- Catches the solder that an air jet blows off a soldering robot's hot tip. It is emptied by hand, daily.
- Datum: middle of the cleaner box's underside; x right, y rear, z up.
- The box is open above, with inner walls at x ±21, up to z 84. Its front wall ends at y -54 and z 60, a valve begins at y 20, and a hood covers it from y 26.
- Four 4 mm posts end at z 40, at x ±16, y -40 and 8. Air tubes run below.
- A thumb screw, M3 x 8, comes through the 5 mm left wall at y -30, z 58.
- The jet leaves its nozzle at y -53, z 71, and points rearward, 20 degrees down.
- Molten drops and flux; 300 a year.

Solder must land here, stay in and come off again. I fold the tray from 1.5 mm 5052 sheet and anodise it, so that solder doesn't stick. It rests on the posts and lifts straight up, since it ends at y 18, short of the valve and hood.

The rims rise with the splash: 60 mm at the front, where the jet enters about 10 mm above, 66 right, 72 left and 78 at the rear. The jet meets the rear wall some 5 mm above the tray's floor, and a lip turned 14 mm forward sends splashes back. It is also the grip for lifting.

The tray is 41.5 mm wide in a 42 mm box. A 4.2 mm hole in the left wall takes a pressed-in M3 nut, and the thumb screw draws that wall against the box. The corners are notched for folding. Walls that ended at the notches would leave a slot 2.1 mm wide at each corner, from floor to rim, and molten drops of up to 2 mm could slip through and fall among the air tubes. So above the bends the side walls run on 3 mm at each end, past the ends of the front and rear walls, which run on 1.4 mm and leave seams of 0.1 mm. The seams and the 3 mm notches at their feet are TIG-welded shut and dressed flush, ahead of anodising; the model leaves the welds out.

The model, in build123d:

```python
"""Waste tray."""

import math
from build123d import *

CLINCH = {3: (4.2, 6.3, 1.5), 4: (5.4, 7.9, 2)}  # self-clinching nuts: hole, body, height
CLEANER = (52, 120, 84)
CLEANER_WALL = 5
CLEANER_INSIDE = CLEANER[0] / 2 - CLEANER_WALL
TRAY_Y, TRAY_Z, TRAY_T, TRAY_SCREW = (-51, 18), 40, 1.5, (-30, 58)
TRAY_RIMS, TRAY_LIP = dict(front=60, right=66, left=72, rear=78), 14
X, Y, Z = Vector(1, 0, 0), Vector(0, 1, 0), Vector(0, 0, 1)
ADD, CUT = Mode.ADD, Mode.SUBTRACT


def seat(at, way):
    """A place whose z axis points along way."""
    return Plane(origin=at, z_dir=way).location


def outline(corners):
    """A face within corners (x, y) or (x, y, radius)."""
    spots, edges, ends = [Vector(c[0], c[1]) for c in corners], [], []
    for k, (corner, here) in enumerate(zip(corners, spots)):
        back, on = (spots[k - 1] - here).normalized(), (spots[(k + 1) % len(spots)] - here).normalized()
        radius, half = (corner[2] if len(corner) > 2 else 0), math.radians(back.get_angle(on)) / 2
        ends.append((here + back * radius / math.tan(half), here + on * radius / math.tan(half)))
        if radius:
            edges.append(Edge.make_three_point_arc(ends[-1][0], here + (back + on).normalized() * radius * (1 / math.sin(half) - 1), ends[-1][1]))
    edges += [Edge.make_line(a[1], b[0]) for a, b in zip(ends, ends[1:] + ends[:1]) if (a[1] - b[0]).length > 1e-6]
    return Face(Wire.combine(edges)[0])


def folded(line, t):
    """The corners of a sheet's section: the sheet lies left of line, whose bends have an inside radius of t or their third number."""
    spots, near, far = [Vector(c[0], c[1]) for c in line], [], []
    ways = [(b - a).normalized() for a, b in zip(spots, spots[1:])]
    for corner, here, a, b in zip(line, spots, ways[:1] + ways, ways + ways[-1:]):
        across, turn = here + Z.cross(a + b) * t / (1 + a.dot(b)), a.cross(b).Z
        inside = corner[2] if len(corner) > 2 else t
        radii = (0, 0) if abs(turn) < 1e-6 else (inside + t, inside) if turn > 0 else (inside, inside + t)
        near.append((here.X, here.Y, radii[0]))
        far.append((across.X, across.Y, radii[1]))
    return near + far[::-1]


def prism(corners, axis, span, mode=ADD):
    """Extrudes an outline over span along "x" (corners are y, z), "y" (x, z) or "z" (x, y)."""
    plane, way = {"x": (Plane.YZ, X), "y": (Plane.XZ, Y), "z": (Plane.XY, Z)}[axis]
    extrude(Pos(way * span[0]) * plane.location * outline(corners), amount=abs(span[1] - span[0]), dir=way * (span[1] - span[0]), mode=mode)


def holes(spots, way, d, depth):
    """Holes from spots on a face that looks along way. At a screw's own diameter they are tapped."""
    with Locations([seat(at, way) for at in spots]):
        Cylinder(d / 2, depth, align=(Align.CENTER, Align.CENTER, Align.MAX), mode=CUT)


t, rim, (front, rear), xs = TRAY_T, TRAY_RIMS, TRAY_Y, (-CLEANER_INSIDE, CLEANER_INSIDE - 0.5)
with BuildPart() as tray:
    prism(folded([(xs[0], rim["left"]), (xs[0], TRAY_Z), (xs[1], TRAY_Z), (xs[1], rim["right"])], t), "y", (front + 2 * t, rear - 2 * t))
    prism(folded([(front, rim["front"]), (front, TRAY_Z), (rear, TRAY_Z), (rear, rim["rear"]), (rear - TRAY_LIP, rim["rear"])], t), "x", (xs[0] + 2 * t, xs[1] - 2 * t))
    # Above the bends the walls run on into the corners. TIG welds, which aren't drawn, shut the seams and the notches at their feet
    foot, seam = TRAY_Z + 2 * t, 0.1
    left, right = xs[0] + t + seam, xs[1] - t - seam
    for x, top in ((xs[0], rim["left"]), (xs[1] - t, rim["right"])):
        prism([(front, foot), (rear, foot), (rear, top), (front, top)], "x", (x, x + t))
    for y, top in ((front, rim["front"]), (rear - t, rim["rear"] - 2 * t)):
        prism([(left, foot), (right, foot), (right, top), (left, top)], "y", (y, y + t))
    holes([(xs[0], *TRAY_SCREW)], -X, CLINCH[3][0], t)

result = tray.part
```
